A status lamp must be seen through a small window, but it sits on a board at mains potential and is kept well away from the window. Sizes are from the window's middle, on the inner face of the front wall.

- Window: 1.4 mm wide, 2.1 mm high, through a wall 1.5 mm thick.
- Lamp: 3.9 mm to the left, shining forward.
- Board: face 4.0 mm behind the wall. The lamp stands 0.9 mm out from it.
- The guide must close the window, stay in by itself after a push from inside, and not tip back toward the board.
- Flame class V-0, indoors, 100,000 a year.

Light has to go sideways by 3.9 mm and turn forward again, so the guide is a clear bar with two 45 degree faces. In polycarbonate, light is fully reflected beyond about 39 degrees, so the faces need no coating. Clear PC V0 also meets the flame class. It is injection moulded in polished halves, parted on the middle plane.

The bar is 1.8 mm thick. A stub 1.8 mm wide faces the lamp and ends 1.4 mm before the board, 0.5 mm clear of the lamp. At the other end, a peg fills the window and stops 0.1 mm behind the outer face.

The peg is 0.08 mm larger than the window each way, which holds it by friction, and a 0.15 mm chamfer on all four edges of its tip starts it. A square edge would stand 0.04 mm over the window's, where it would catch or shave. A leg 1.2 mm wide stands just inward of the peg and ends 0.2 mm from the board, to keep the guide from backing out or tipping far. The stub is kept short to spare the lamp: the lamp stands 0.9 mm out from the board, and a stub that reached it would leave no gap, so that the lamp would take the push before the leg. If the guide tips about the peg's far edge, the leg stops it after 0.2 mm, when the stub's end has moved 0.2 x 5.5 / 2.7 = 0.4 mm and is still clear of the lamp.

The part in CadQuery (millimetres):

```python
"""Light guide. Origin: the middle of the window on the cap's inner face. Two mirror faces bring the light over from lamps that stand
well inside the case; its peg is pressed into the window, and a leg stands over the front board."""

import cadquery as cq

DRAFT, PLAY, RUN_PLAY = 0.5, 0.1, 0.2
WALL = 1.5
LEAD = 0.3                                      # chamfer of edges that must find their way in assembly
SKIN = 1.2
PANEL_GAP = 4
LAMP_X = 6.8
LAMP_W = 1.4
LAMP_H = 2.1
LED_X, LED_H, LIGHT_W, LIGHT_GRIP = 2.9, 0.9, 1.8, 0.04
LED_GAP = 0.5                                   # keeps the stub off the lamp until the leg meets the board

peg, lamp, half = LAMP_W / 2 + LIGHT_GRIP, LED_X - LAMP_X, LIGHT_W / 2
front, entry, foot = PLAY - WALL, PANEL_GAP - LED_H - LED_GAP, PANEL_GAP - RUN_PLAY
lead = LEAD / 2
outline = [(-peg, 0), (-peg, front + lead), (-peg + lead, front), (peg - lead, front), (peg, front + lead),
           (peg, LIGHT_W - 2 * peg), (-peg, LIGHT_W), (-peg, foot), (-peg - SKIN, foot),
           (-peg - SKIN, LIGHT_W), (lamp + half, LIGHT_W), (lamp + half, entry), (lamp - half, entry), (lamp - half, LIGHT_W),
           (lamp + half, 0)]
top = LAMP_H / 2 + LIGHT_GRIP
peg_lead = (                                    # cuts the same chamfer on the peg's top edge, and mirrored on its bottom edge
    cq.Workplane("YZ")
    .polyline([(front - lead, top - 2 * lead), (front + 2 * lead, top + lead), (front - lead, top + lead)]).close()
    .extrude(LAMP_W, both=True)
)
guide = (
    cq.Workplane("XY")
    .polyline(outline).close()
    .extrude(top, taper=DRAFT)
    .cut(peg_lead)
    .mirror("XY", union=True)
)

result = guide
```
